- Closes one side of a worm gearbox, carries one output bearing and stands the box on its base. The same piece must serve both sides: 40,000 a year.
- Datum: output axis at the gearbox's mid-plane.
- Housing: joint face 24.5 out, bore 87.5; four M5 tapped holes at radius 48, 45° to the vertical. A gasket fills 0.46 mm.
- Bearing 40 × 68 × 9, inner face 17 out, then a 55 × 68 × 0.2 shim and 0.1 end play.
- Seal 38 × 52 × 7; its shaft track runs from 28.5 to 39.2 out.
- Base: 82 below the axis; two M8 bolts 49.25 out, 31.5 either side of the axis.
- Bearing load up to about 4,300 N radially; 50 Nm reaction shared by two covers.
- Oil inside at 0.35 bar, splashes outside.

One piece for both sides means an outline that is symmetrical about the upright plane through the output axis. Turned half round, it fits the other face, and one die in A380 makes all 40,000.

The 87.45 mm spigot and the 68 mm bearing seat are turned in one holding, so the bearing runs true to the housing. The seat's boss reaches in to 17 mm and supports the bearing over its width. The seat ends at 26.3, which is bearing, end play and shim added up.

Ribs tie the boss to the rim, and each screw pad has its own tie. Below, two gussets spread from the boss to the foot, because the bolts lie nearly 25 mm outside the joint. The foot rests on two pads with a gap between them, so less sole has to be milled. Pockets 7.5 mm deep lighten the pads but leave them solid round the bolts.

The model, in FreeCAD:

```python
"""Foot cover."""

import FreeCAD as App
import Part
from FreeCAD import Vector
from math import cos, radians, sin, sqrt, tan

HEIGHT = 82
DRAFT = 1.5  # on the die castings
STOCK, BORE_STOCK, CAST_FILLET = 0.5, 0.3, 1  # on their faces, bores and corners
PLAY = 0.05
CHAMFER = 0.5
LEAD_IN = 0.8
SLOPE = tan(radians(DRAFT))
OUTPUT_BEARING = (40, 68, 9)
OUTPUT_BEARING_AT = 17
OUTPUT_SEAL = (38, 52, 7)
SHIM = (55, 68, 0.2)
END_PLAY = 0.1
SCREW_CLEAR = 5.5
SEAT = 24.5
SCREW_R = 48
SPIGOT_D = 87.5
GASKET_GAP = 0.46
BACK, FLOOR, RIM_FACE, NOSE = SEAT + GASKET_GAP, 28, 32, 39
RIM_R, RIM_IN_R, CONE_R, NOSE_R, PAD_R = 53.5, 50, 37.3, 32, 5.7
RIB, RIB_ANGLES = 2.4, (22.5, 67.5, 112.5, 157.5, 247.5, 292.5)
FOOT_IN, WEB_FACE, LEDGE, FOOT_OUT = 31, 38, 46.5, 62
FOOT_HALF, FOOT_THICK, NOTCH_HALF, NOTCH_HIGH = 55.5, 12, 22.5, 7.5
GUSSET, GUSSET_LEAN, GUSSET_SLOPE, BULGE_R = 4, 17.5, 20, 16
BULGE_ROOT = 0.01  # radius in the corners beside the bulges, where their draft starts
ANCHOR_D, ANCHOR_X, ANCHOR_Y = 8.5, 49.25, 31.5  # M8 anchor bolts on 98.5 x 63
COUNTERBORE_D, SCREW_SEAT, SPIGOT_END, SEAT_WALL = 9, 28.5, 20.5, 4
SHOULDER, SHOULDER_R = OUTPUT_BEARING_AT + OUTPUT_BEARING[2] + END_PLAY + SHIM[2], 31
SEAL_SHOULDER, SEAL_SHOULDER_R = NOSE - OUTPUT_SEAL[2], 23.5
POCKET_DEPTH, POCKET_WALL, SOLE_STOCK, ROOT = 7.5, 4, 1.2, 3
OUTPUT_AXIS = Vector(1, 0, 0)
COVER_HOLES = [(SCREW_R * cos(radians(angle)), SCREW_R * sin(radians(angle))) for angle in range(45, 360, 90)]


def across(x):
    """The plane across the output axis at x, with its own axes along Y and Z."""
    return App.Placement(Vector(x, 0, 0), App.Rotation(Vector(1, 1, 1), 120))


def rectangle(x, y, length, width):
    """The corners of a rectangle about a point, anticlockwise."""
    return [Vector(x + i * length / 2, y + j * width / 2, 0) for i, j in ((-1, -1), (1, -1), (1, 1), (-1, 1))]


def drawn_in(points, draw):
    """The corners of an anticlockwise outline after all its sides have moved in."""
    corners = []
    for before, point, after in zip(points[-1:] + points[:-1], points, points[1:] + points[:1]):
        a, b = (point - before).normalize(), (after - point).normalize()
        corners.append(point + Vector(-a.y - b.y, a.x + b.x, 0) * (draw / (1 + a.dot(b))))
    return corners


def joined(corners):
    """A closed wire; each corner is one point or the three points of an arc."""
    edges = []
    for corner, following in zip(corners, corners[1:] + corners[:1]):
        if len(corner) == 3:
            edges.append(Part.Arc(*corner).toShape())
        if (following[0] - corner[-1]).Length > 1e-6:
            edges.append(Part.LineSegment(corner[-1], following[0]).toShape())
    return Part.Wire(edges)


def rounded(points, radii):
    """A closed wire through the points; radii gives the radius of each rounded corner by its index."""
    corners = []
    for i, point in enumerate(points):
        if i in radii:
            a = (points[i - 1] - point).normalize()
            b = (points[(i + 1) % len(points)] - point).normalize()
            half, radius = a.getAngle(b) / 2, radii[i]
            reach = radius / tan(half)
            middle = point + (a + b).normalize() * (radius / sin(half) - radius)
            corners.append((point + a * reach, middle, point + b * reach))
        else:
            corners.append((point,))
    return joined(corners)


def turned(points, corners=()):
    """A solid of revolution about the output axis; the listed corners of its profile are rounded."""
    profile = rounded([Vector(x, r, 0) for x, r in points], {i: CAST_FILLET for i in corners})
    return Part.Face(profile).revolve(Vector(0, 0, 0), OUTPUT_AXIS, 360)


def drafted(outline, plane, amount, draft=DRAFT):
    """An outline drawn out from a plane, narrowing as it goes; outline(draw) gives its wire."""
    end = outline(abs(amount) * tan(radians(draft)))
    end.translate(Vector(0, 0, amount))
    return Part.makeLoft([outline(0), end], True, True).transformed(plane.toMatrix())


def foot_outline(inset, low, draw):
    """Leaning sides that bulge round the lower screws; with an inset, the hollow between the gussets."""
    knee, half, lean = FOOT_THICK - HEIGHT, FOOT_HALF - inset, tan(radians(GUSSET_LEAN))
    side = [Vector(half, low, 0)] if inset else [Vector(half, low, 0), Vector(half, knee, 0)]
    side.append(Vector(half + (knee - 2) * lean, 2, 0))

    screw, bulge = Vector(*COVER_HOLES[3], 0), BULGE_R - inset
    along = (side[-1] - side[-2]).normalize()
    out = Vector(along.y, -along.x, 0)
    reach = (side[-1] - screw).dot(out) + BULGE_ROOT
    chord = sqrt((bulge + BULGE_ROOT) ** 2 - reach ** 2)
    roots = []
    for step in (-chord, chord):
        centre = screw + out * reach + along * step
        away = (centre - screw).normalize()
        middle = (out + away).normalize()
        roots.append([centre - v * (BULGE_ROOT + draw) for v in (out, middle, away)])
    lower, upper = roots

    points = side + [Vector(-p.x, p.y, 0) for p in side[::-1]]
    corners = [[p] for p in drawn_in(points, draw)[:len(side)]]
    right = corners[:-1] + [lower, [lower[-1], screw + out * (bulge - draw), upper[-1]], upper[::-1]] + corners[-1:]
    left = [[Vector(-p.x, p.y, 0) for p in corner[::-1]] for corner in right[::-1]]
    return joined(right + left)


def cover_parting():
    """All that lies behind the cover's back faces, along which the die parts."""
    return turned([(0, 0), (0, 2 * HEIGHT), (FOOT_IN, 2 * HEIGHT), (FOOT_IN, RIM_R + ROOT), (BACK - STOCK, RIM_R - BORE_STOCK), (BACK - STOCK, 0)])


def cover_cores():
    """The cored seats of the bearing, from behind, and of the seal, from the front."""
    seat, seal, floor, meet = OUTPUT_BEARING[1] / 2 - BORE_STOCK, OUTPUT_SEAL[1] / 2 - BORE_STOCK, SEAL_SHOULDER - 2, SEAL_SHOULDER + STOCK
    back = turned([(0, 0), (0, seat), (OUTPUT_BEARING_AT - STOCK, seat), (SHOULDER - STOCK, seat - STOCK), (SHOULDER - STOCK, SHOULDER_R), (floor, SHOULDER_R - STOCK),
                   (floor, SEAL_SHOULDER_R), (meet, SEAL_SHOULDER_R - BORE_STOCK), (meet, 0)], corners=(3, 5))
    return [back, turned([(meet, 0), (meet, seal - STOCK), (NOSE, seal), (NOSE, 0)])]


def screw_pins():
    """The counterbores and screw holes as cast."""
    head, shank, seat = COUNTERBORE_D / 2 - BORE_STOCK, SCREW_CLEAR / 2 - BORE_STOCK, SCREW_SEAT + STOCK
    pin = turned([(BACK - STOCK, 0), (BACK - STOCK, shank - BORE_STOCK), (seat, shank), (seat, head - BORE_STOCK), (RIM_FACE, head), (RIM_FACE, 0)])
    return [pin.translated(Vector(0, y, z)) for y, z in COVER_HOLES]


def sole_cores():
    """Pockets under the pads, which stay solid under the bolt heads, and the anchor holes as cast."""
    x0, x1, y0, y1 = FOOT_IN + POCKET_WALL, FOOT_OUT - POCKET_WALL + 1, NOTCH_HALF + POCKET_WALL, FOOT_HALF - POCKET_WALL - 1
    x, y, below, r = ANCHOR_X - ANCHOR_D, ANCHOR_Y + ANCHOR_D, -HEIGHT - 2, ANCHOR_D / 2
    points = [Vector(*p, 0) for p in ((x0, y0), (x, y0), (x, y), (ANCHOR_X + r + 2, y), (ANCHOR_X + r + 2, y0), (x1, y0), (x1, y1), (x0, y1))]

    def outline(draw):
        # The two corners beside the bolt head are hollow and grow as the sides move in
        return rounded(drawn_in(points, draw), {i: 1.6 + draw if i in (2, 3) else 1.6 - draw for i in range(8)})

    pocket = drafted(outline, App.Placement(Vector(0, 0, below), App.Rotation()), POCKET_DEPTH + 2, 2 * DRAFT)
    pocket = pocket.makeFillet(CAST_FILLET, [e for e in pocket.Edges if abs(e.CenterOfMass.z - (POCKET_DEPTH - HEIGHT)) < 0.1])
    anchor = Part.makeCone(r - 0.2, r - 0.8, FOOT_THICK + 2.5, Vector(ANCHOR_X, ANCHOR_Y, below))
    cores = [pocket, anchor]
    return cores + [core.mirror(Vector(0, 0, 0), Vector(0, 1, 0)) for core in cores]


def cover_foot():
    sole, knee, outside, deep = -HEIGHT - SOLE_STOCK, FOOT_THICK - HEIGHT, across(FOOT_OUT), FOOT_OUT - BACK + STOCK
    # The hollow leaves the web, which slopes down to the rim and is scalloped at the screws
    hollow = drafted(lambda draw: foot_outline(GUSSET, knee - BORE_STOCK, draw), outside, -deep)
    hollow = hollow.cut(turned([(0, RIM_R - 1), (RIM_FACE, RIM_R - 1), (RIM_FACE, RIM_IN_R), (WEB_FACE, RIM_R), (WEB_FACE, 2 * HEIGHT), (0, 2 * HEIGHT)]))
    scallops = [Part.makeCone(PAD_R - BORE_STOCK, PAD_R, NOSE - RIM_FACE, Vector(RIM_FACE, y, z), OUTPUT_AXIS) for y, z in COVER_HOLES[2:]]
    foot = drafted(lambda draw: foot_outline(0, sole, draw), across(BACK - STOCK), deep)
    foot = foot.cut([hollow, *scallops, cover_parting()])
    # The gussets slope back to the boss
    slope = [(0, sole), (FOOT_OUT, sole), (FOOT_OUT, knee), (FOOT_OUT - HEIGHT * tan(radians(GUSSET_SLOPE)), FOOT_THICK), (0, FOOT_THICK), (0, sole)]
    foot = foot.common(Part.Face(Part.makePolygon([Vector(x, -HEIGHT, z) for x, z in slope])).extrude(Vector(0, 2 * HEIGHT, 0)))
    for high, depth in ((NOTCH_HIGH, deep), (FOOT_THICK + 2, FOOT_OUT - LEDGE)):  # the gap between the pads
        gap = rectangle(0, -HEIGHT, 2 * NOTCH_HALF, 2 * high)
        foot = foot.cut(drafted(lambda draw: rounded(drawn_in(gap, draw), {i: CAST_FILLET / 2 - draw for i in range(4)}), outside, -depth, 0.7))
    return foot.cut(sole_cores()).removeSplitter()


def cover_casting():
    back, spigot, tip, under = BACK - STOCK, SPIGOT_D / 2 + BORE_STOCK, OUTPUT_BEARING_AT - STOCK, across(FLOOR - 1)
    boss = OUTPUT_BEARING[1] / 2 + SEAT_WALL
    centre = Vector(0, 0, 0)
    rib = rectangle((NOSE_R + RIM_IN_R) / 2, 0, RIM_R - NOSE_R, RIB + STOCK)
    rib = drafted(lambda draw: rounded(drawn_in(rib_corners, draw), {}), under, NOSE - FLOOR, 2 * DRAFT) if False else rib
    rib_corners = rib
    rib = drafted(lambda draw: rounded(drawn_in(rib_corners, draw), {}), under, NOSE - FLOOR, 2 * DRAFT)
    tie_corners = rectangle(CONE_R + 1, 0, 2 * PAD_R, RIB + STOCK)
    tie = drafted(lambda draw: rounded(drawn_in(tie_corners, draw), {}), under, RIM_FACE - FLOOR, 2 * DRAFT)
    rib_tops = turned([(0, 0), (0, RIM_R), (RIM_FACE - 1.5, RIM_R), (NOSE - 1, NOSE_R), (NOSE - 1, 0)])
    ribs = [rib.rotated(centre, OUTPUT_AXIS, angle).common(rib_tops) for angle in RIB_ANGLES]
    pad = Part.makeCone(PAD_R + BORE_STOCK, PAD_R, RIM_FACE - FLOOR + 1, Vector(FLOOR - 1, *COVER_HOLES[0]), OUTPUT_AXIS)
    pad = pad.common(Part.makeCylinder(RIM_R - 1, NOSE, centre, OUTPUT_AXIS))
    # Disc with the bearing's boss, spigot, rim and conical boss
    cover = turned([(tip, 0), (tip, boss), (SPIGOT_END, boss + BORE_STOCK), (SPIGOT_END, spigot), (back, spigot + BORE_STOCK), (back, RIM_R + (RIM_FACE - back) * SLOPE),
                    (RIM_FACE, RIM_R), (RIM_FACE, RIM_IN_R), (FLOOR, RIM_IN_R - BORE_STOCK), (FLOOR, CONE_R), (NOSE, NOSE_R), (NOSE, 0)], corners=(2, 8, 9))
    cover = cover.rotated(centre, OUTPUT_AXIS, 45)  # its seam lies under a screw pad
    cover = cover.multiFuse([cover_foot(), *ribs]).removeSplitter()
    # Screw pads, each tied to the boss
    pads = [pad.rotated(centre, OUTPUT_AXIS, angle) for angle in range(0, 360, 90)]
    ties = [tie.rotated(centre, OUTPUT_AXIS, angle) for angle in range(45, 360, 90)]
    cover = cover.multiFuse(pads + ties).removeSplitter()
    return cover.cut(cover_cores() + screw_pins())


seat, seal, spigot, tip = OUTPUT_BEARING[1] / 2, OUTPUT_SEAL[1] / 2, (SPIGOT_D - PLAY) / 2, OUTPUT_BEARING_AT
cover = cover_casting()
# Joint face, spigot, bearing seat and seal seat
cover = cover.cut(turned([(0, 0), (0, RIM_R + ROOT), (BACK, RIM_R + ROOT), (BACK, spigot), (SPIGOT_END + CHAMFER, spigot), (SPIGOT_END - CHAMFER, spigot - 2 * CHAMFER),
                          (tip, spigot - 2 * CHAMFER), (tip, seat + CHAMFER), (tip + CHAMFER, seat), (SHOULDER, seat), (SHOULDER, 0)]))
cover = cover.cut(turned([(SEAL_SHOULDER, 0), (SEAL_SHOULDER, seal), (NOSE - LEAD_IN, seal), (NOSE, seal + LEAD_IN), (NOSE, 0)]))
for y, z in COVER_HOLES:
    cover = cover.cut(Part.makeCylinder(SCREW_CLEAR / 2, RIM_FACE - SEAT, Vector(SEAT, y, z), OUTPUT_AXIS))
    cover = cover.cut(Part.makeCylinder(COUNTERBORE_D / 2, NOSE - SCREW_SEAT, Vector(SCREW_SEAT, y, z), OUTPUT_AXIS))
cover = cover.cut(Part.makeBox(2 * HEIGHT, 2 * HEIGHT, HEIGHT, Vector(0, -HEIGHT, -2 * HEIGHT)))
for y in (-ANCHOR_Y, ANCHOR_Y):
    cover = cover.cut(Part.makeCylinder(ANCHOR_D / 2, FOOT_THICK + 1, Vector(ANCHOR_X, y, -HEIGHT)))

result = cover.removeSplitter()
Part.show(result)
```
